- Needed 100,000 times a year: the fixed part of a latch at a server bezel's left end. It guides and stops the slider and seats the bezel on the rack ear.
- Datum, mm: x from the left end, y back from the front, z up from the underside.
- Slider: plate y 17.95 to 20.55, x 2.35 to 14.15, z 3.4 to 29.6, lifting 5. Its hook passes backwards at x 0.5 to 5.3, z 11.8 to 22. An arm leaves to the right below z 10.
- Spring: 4 outside, axis x 9.1, y 19.7, from z 22.6 up, 12 long.
- Bezel walls: inner faces near z 1.8 and 39.2; M2 × 6 countersunk screws through both at x 8.5, y 25. Ribs behind the bezel's front end at y 17.8 and keep the slider in from that side.
- M3 screw from behind at x 21.5, z 33; 2.2 of room there, from y 20.7.
- Ear: seat at y 29; shoulders 27.6 high, centred at z 20.5, 5.5 proud.
- 50 N pulls the slider backwards.

This part has to be hard enough for threads and sliding, and full of small faces, so it is a zinc die casting. Only the two M2 holes are drilled and tapped afterwards.

Two lugs fill the bezel's corners. Their back faces land on the ear's seat, and their inner faces straddle the shoulders with 0.4 mm a side, which sets the bezel's height. Each gives its screw about 4 mm of thread.

A 1.6 mm cover joins the lugs behind the slider and takes the 50 N when the hook is pulled. It is notched for the hook's full stroke. Strips on both sides guide the plate. A pocket in the lower lug is the bottom stop, and the upper lug's face is the top one.

The spring lies in a trough that opens to the front, so slider and spring go in from one side. A hood thickens the cover behind it.

A 2.2 mm ear takes the M3 screw. It holds the housing even with both M2 screws out.

The model, in CadQuery:

```python
"""Latch housing. Guides and covers the slider, stops it at both ends, and seats the spring in a trough."""

from math import radians, tan
import cadquery as cq

HEIGHT = 41
DEPTH = 29
RIM = 1.8
ROOT_R = 0.4
DRAFT = 1
CORE_DRAFT = 1.5
RIB_DRAFT = 2.5
PLAY = 0.15
SCREW_IN = 8.5
SCREW_Y = 25
SCREW_D = 2
MOUTH_D = 2.4
TIE_IN, TIE_Z = 21.5, 33  # the M3 screw from behind
BOLT_HOLE_D = 3.2
RUNNER_Y = 17.8
EAR_T = 2.2
EAR_R = 4.2
SLACK = 0.5
STROKE = 5
END_IN, STRIP_W, STRIP_Z, STRIP_Y = 0.5, 1.7, 11.5, 20.7  # the end strip is broken off over the hook's stroke
LUG_X, LUG_Z, LUG_CHAMFER = 12.5, 6.4, 1.5
HOOK_X = 5.3
HOOK_TOP = 22
TIP_Z = 11.8
GUIDE_X = 14.3
COVER_T = 1.6
ARM_Z = 3.4
ARM_ROOT_Z = 10
SPRING_X = 9.1
SPRING_D = 4
FITTED = 12
PEG = 2
EASE_Y = 22.5
SPRING_Y, SPRING_Z = STRIP_Y - PEG / 2, HEIGHT - LUG_Z - FITTED
TIE_Y = STRIP_Y + EAR_T


def pull(x0, x1, z0, z1, y0, y1, draft, radius=0, corners=None):
    """Extrudes a front view's rectangle from depth y0 to y1, narrowing by the draft."""
    if draft < 0:  # a widening block is drawn from its wide end, which keeps its corners sharp
        grow = abs(y1 - y0) * tan(radians(-draft))
        return pull(x0 - grow, x1 + grow, z0 - grow, z1 + grow, y1, y0, -draft, radius and radius + grow, corners)
    view = cq.Sketch().rect(x1 - x0, z1 - z0)
    if radius:
        view = view.vertices(corners).fillet(radius)
    return (
        cq.Workplane("XZ", origin=((x0 + x1) / 2, y0, (z0 + z1) / 2))
        .placeSketch(view)
        .extrude(y0 - y1, taper=draft)
    )


def wall_z(y):
    """Height of the housing's underside, clear of the drafted bottom wall's inside, at depth y."""
    return RIM + PLAY + (SCREW_Y - y) * tan(radians(CORE_DRAFT))


def lugs():
    """The housing's two lugs, which fill the bezel's corners and take its flush screws."""
    # clears the painted walls at its screws, and is eased off them further in
    side = (
        cq.Workplane("YZ")
        .polyline([
            (RUNNER_Y, wall_z(RUNNER_Y) + (EASE_Y - RUNNER_Y) * tan(radians(RIB_DRAFT))),
            (EASE_Y, wall_z(EASE_Y)),
            (DEPTH + 5, wall_z(DEPTH + 5)),
            (DEPTH + 5, HEIGHT / 2),
            (RUNNER_Y, HEIGHT / 2),
        ])
        .close()
        .extrude(LUG_X + 1)
    )
    screw = (
        cq.Workplane("XZ", origin=(SCREW_IN, SCREW_Y, RIM + PLAY))
        .polyline([
            (0, -1),
            (MOUTH_D / 2, -1),
            (MOUTH_D / 2, 0),
            (SCREW_D / 2, (MOUTH_D - SCREW_D) / 2),
            (SCREW_D / 2, LUG_Z),
            (0, LUG_Z),
        ])
        .close()
        .revolve(360, (0, 0, 0), (0, 1, 0))
    )
    return (
        pull(END_IN, LUG_X, 0, LUG_Z, STRIP_Y, RUNNER_Y, DRAFT)
        .union(pull(END_IN, LUG_X, 0, LUG_Z, STRIP_Y, DEPTH, RIB_DRAFT))
        .intersect(side)
        .edges(">Y").edges(">Z").chamfer(LUG_CHAMFER)
        .edges("<Y").edges("<Z").chamfer(ROOT_R)
        .cut(screw)
        .mirror("XY", (0, 0, HEIGHT / 2), union=True)
    )


def tie(z):
    """The housing's ear. Its screw is out of reach on the server, so the flush screws alone don't free the locked bezel."""
    hole_r = (BOLT_HOLE_D + SLACK) / 2
    hole = cq.Solid.makeCone(
        hole_r, hole_r + EAR_T * tan(radians(DRAFT)), EAR_T, cq.Vector(TIE_IN, STRIP_Y, z), cq.Vector(0, 1, 0)
    )
    return pull(LUG_X - 1, TIE_IN + EAR_R, z - EAR_R, z + EAR_R, STRIP_Y, TIE_Y, DRAFT, 3, ">X").cut(hole)


def trough():
    """Room for the spring, open to the front."""
    return (
        cq.Workplane("XY", origin=(SPRING_X, SPRING_Y, SPRING_Z - 0.5))
        .circle(SPRING_D / 2 + 2 * PLAY)
        .extrude(FITTED + 0.5)
    )


low, high, right = LUG_Z, HEIGHT - LUG_Z, GUIDE_X + COVER_T
hook_top = HOOK_TOP + STROKE + 2 * PLAY
cover_y = STRIP_Y + COVER_T

# cover, with a notch for the hook
cover = pull(END_IN + STRIP_W / 2, right, low - 1, high + COVER_T, STRIP_Y, cover_y, DRAFT).cut(
    pull(-1, HOOK_X + 2 * PLAY, TIP_Z - 0.5, hook_top, STRIP_Y, cover_y, -DRAFT, ROOT_R)
)

housing = (
    lugs()
    .cut(pull(END_IN + STRIP_W, right, ARM_Z, low + 1, STRIP_Y, RUNNER_Y, -DRAFT))  # its floor is the slider's lower stop
    # guides
    .union(pull(END_IN, END_IN + STRIP_W, low - 1, STRIP_Z, STRIP_Y, RUNNER_Y, DRAFT))
    .union(pull(END_IN, END_IN + STRIP_W, hook_top, high + 1, STRIP_Y, RUNNER_Y, DRAFT))
    .union(pull(GUIDE_X, right, ARM_ROOT_Z + STROKE + 0.5, high + COVER_T, STRIP_Y, RUNNER_Y, DRAFT))
    .union(pull(LUG_X - 1, right, high, high + COVER_T, STRIP_Y, RUNNER_Y, DRAFT))
    .union(cover)
)
# the cover's roots along the lugs
housing = (
    housing.edges()
    .filter(lambda e: abs(e.Center().y - cover_y) < 0.01 and LUG_X - 2 < e.Length() < LUG_X)
    .fillet(ROOT_R)
)
housing = (
    housing.union(tie(TIE_Z))
    .union(pull(HOOK_X + 1, right - 1, SPRING_Z - 2, high + 1, STRIP_Y, TIE_Y, DRAFT, 1))  # hood over the spring
    .cut(trough())
)

result = housing
```
